Liquid can stand on the sheet-metal top of a laboratory instrument, and must not run in at two 25.3 mm holes. Heights count from the top of the 1.2 mm sheet. Through one hole turns a 13 mm spindle, under a hub whose skirt has a 38 mm bore, ends at 2.5 mm and is closed at 8 mm. Through the other stands a fixed 18 mm post socket, which needs steadying and a seal by an 18 × 1.5 mm O-ring. The same part should serve both holes, 600 a year in all. A rubber washer, 25 × 33 mm and 1.6 mm thick when squeezed, lies on the sheet; an M25 × 1.5 lock nut, 3.5 mm high, pulls from below. Buffer and solvent drip on it.

One turned collar can do both jobs if its bore suits the socket: 18.1 mm steadies the 18 mm socket and leaves 2.5 mm all round the spindle, so nothing rubs there. Acetal stands the wet, turns cleanly and does not scratch the socket.

The flange is 33 mm across, to match the washer, and 4.4 mm high. On the squeezed washer its rim stands 6 mm above the sheet. That is 3.5 mm higher than the lower edge of the hub's skirt and 2 mm below the hub, so liquid has to rise behind the skirt before it can enter.

Below, an M25 × 1.5 spigot 9 mm long reaches through washer, sheet and nut. A relief under the flange lets the threading tool run out. A groove of 20.4 mm diameter and 2 mm width holds the O-ring and squeezes its 1.5 mm section to 1.2 mm against the socket.

The model, in OpenSCAD:

```openscad
// Splash collar. The underside of its flange is on z = 0.

$fn = 96;

LEAD_IN = 0.5;
COLLAR = [33, 4.4];
COLLAR_BORE = 18.1;  // steadies the post socket
COLLAR_SPIGOT = [25, 9];  // M25 x 1.5, as on a cable gland
COLLAR_RELIEF = [22.8, 2.5];
O_RING_GROOVE = [20.4, 2, 1.9];  // diameter, width, height of its middle

module collar() {
    spigot = COLLAR_SPIGOT[0];
    length = COLLAR_SPIGOT[1];
    root = COLLAR_RELIEF[0];
    relief = COLLAR_RELIEF[1];
    groove = O_RING_GROOVE[0];
    width = O_RING_GROOVE[1];
    middle = O_RING_GROOVE[2];

    outside = [
        [root, -length],
        [spigot, (spigot - root) / 2 - length],
        [spigot, -relief],
        [root, -relief],
        [root, 0],
        [COLLAR[0], 0],
        [COLLAR[0], COLLAR[1] - LEAD_IN],
        [COLLAR[0] - 2 * LEAD_IN, COLLAR[1]]
    ];
    bore = [
        [COLLAR_BORE + 2 * LEAD_IN, COLLAR[1]],
        [COLLAR_BORE, COLLAR[1] - LEAD_IN],
        [COLLAR_BORE, -length]
    ];

    difference() {
        rotate_extrude()
            polygon([for (p = concat(outside, bore)) [p[0] / 2, p[1]]]);
        translate([0, 0, middle])  // for the O-ring round the post socket
            cylinder(d = groove, h = width, center = true);
    }
}

collar();
```
